This side plate carries a twin-chain conveyor of 120 kg, centred 65 mm behind the plate's front face, on two pedestals. From the left shaft's axis, the right shaft is at 2895.6 mm and moves 14 mm either way to tension the chains; 30 mm shafts pass through, with bearing blocks on M8 at ±40 by ±48 mm about each and a tensioning lug on M6 90 mm beyond the right one, ±14 mm; M8 spacers sit at 140, 820, 1330, 1850, 2400 and 2755 mm, ±76.9 mm high; pedestal M8 screws at 635 and 2625 mm, each ±62 mm, 43 mm above and 62 mm below; guide brackets on M5 at 235, 755 and 2850 mm, 78 and 100 mm above. Two 10 mm plastic decks meet its inner face at ±94.4 mm along its length, and on its top edge, 113 mm up, stand a pack funnel, on M5 at 173 mm, and a pack guide on a 4 mm wear strip, on M5 at 265, 1111.7, 1958.3 and 2805 mm; six a year.

The plate is the conveyor's main beam, so it is one piece, 10 mm thick and 226 mm deep, with ends rounded about the shafts. As a beam over the 1,990 mm between pedestals, it sags 5wL⁴/384EI = 0.12 mm under 120 kg. The load's offset tips it with 77 N m, which the pedestal screws take at about 180 N each.

Aluminium 6061 is laser-cut, drilled, tapped and powder coated. A 36 mm hole clears the left shaft, and a 64 x 36 mm slot gives the right one its travel. Ten millimetres also leaves 2.5 mm beside the M5 threads in the top edge.

The decks are held by two rows of 23 M4 screws. Over a row of 2,530 mm, errors between metal and plastic add up, so the holes are 5.5 mm and give each screw 0.75 mm of room in any direction.

The model, in CadQuery:

```python
"""Long front plate. The left shaft's axis is x = z = 0; the front face is y = -10 and the inner face y = 0."""

import math
import cadquery as cq

CLEAR = {3: 3.4, 4: 4.5, 5: 5.5, 6: 6.6, 8: 9, 10: 11}  # clearance holes, ISO 273
ROW_CLEAR = {4: 5.5, 5: 6.5}  # wider still, for the rows along the long collator


def both(v, middle=0):
    return middle - v, middle + v


def grid(xs, zs):
    """Every point with these coordinates."""
    return [(x, z) for x in xs for z in zs]


PED_SCREW_X = 62
PED_SCREW_Z = (620, 725)
CHAIN_P = 25.4
TEETH = 26
CHAIN_H = 12
CHAIN_R = CHAIN_P / 2 / math.sin(math.pi / TEETH)
COLLATOR_X, COLLATOR_Z = -1775, 682
SIDE_R = 113
SIDE_T = 10
ROD_BAR = 25
WEAR_T = 10
WEAR_TOP = CHAIN_R - CHAIN_H / 2
SPACER_Z = WEAR_TOP - WEAR_T - ROD_BAR / 2
run = 114  # pitches between the shafts
spacers = (140, 820, 1330, 1850, 2400, 2755)
guide_rail = (185, 2885, 4)  # from, to, screws
MOUNT_SCREWS = grid(both(40), both(48))
TAKE_UP = 28
DRAW_LUG_SCREWS = grid([-90], both(14))
GUIDE_BRACKET_X = (235, 755, 2850)
GUIDE_BRACKET_Z = (78, 100, 135)
FUNNEL_SCREW_X = 173
PEDESTALS = (-1140, 850)
ROW_SCREW_X = [216 + 115 * k for k in range(23)]


def guide_screws():
    start, end, count = guide_rail
    return [start + 80 + k * (end - start - 160) / (count - 1) for k in range(count)]


long = run * CHAIN_P
tapped_m5 = grid(GUIDE_BRACKET_X, GUIDE_BRACKET_Z[:2])
clear_m4 = grid(ROW_SCREW_X, both(WEAR_TOP - WEAR_T / 2))
carried = [(u - COLLATOR_X, z - COLLATOR_Z) for x in PEDESTALS for u in both(PED_SCREW_X, x) for z in PED_SCREW_Z]

plate = (
    cq.Workplane("XZ", origin=(0, -SIDE_T, 0))
    .pushPoints([(long / 2, 0)])
    .slot2D(long + 2 * SIDE_R, 2 * SIDE_R)
    .extrude(-SIDE_T)
    .pushPoints([(0, 0)])
    .hole(36)
    .pushPoints([(long, 0)])
    .slot2D(36 + TAKE_UP, 36)
    .cutBlind(-SIDE_T)
    .pushPoints([(long - x, z) for x, z in DRAW_LUG_SCREWS])
    .hole(6)
    .pushPoints([(shaft + x, z) for shaft in (0, long) for x, z in MOUNT_SCREWS])
    .hole(8)
    .pushPoints(grid(spacers, both(SPACER_Z)))
    .hole(CLEAR[8])
    .pushPoints(carried)
    .hole(8)
    .pushPoints(tapped_m5)
    .hole(5)
    .pushPoints(clear_m4)
    .hole(ROW_CLEAR[4])
)

result = (
    plate.copyWorkplane(cq.Workplane("XY", origin=(0, -SIDE_T / 2, SIDE_R)))
    .pushPoints([(x, 0) for x in guide_screws() + [FUNNEL_SCREW_X]])
    .hole(5, 21)
)
```
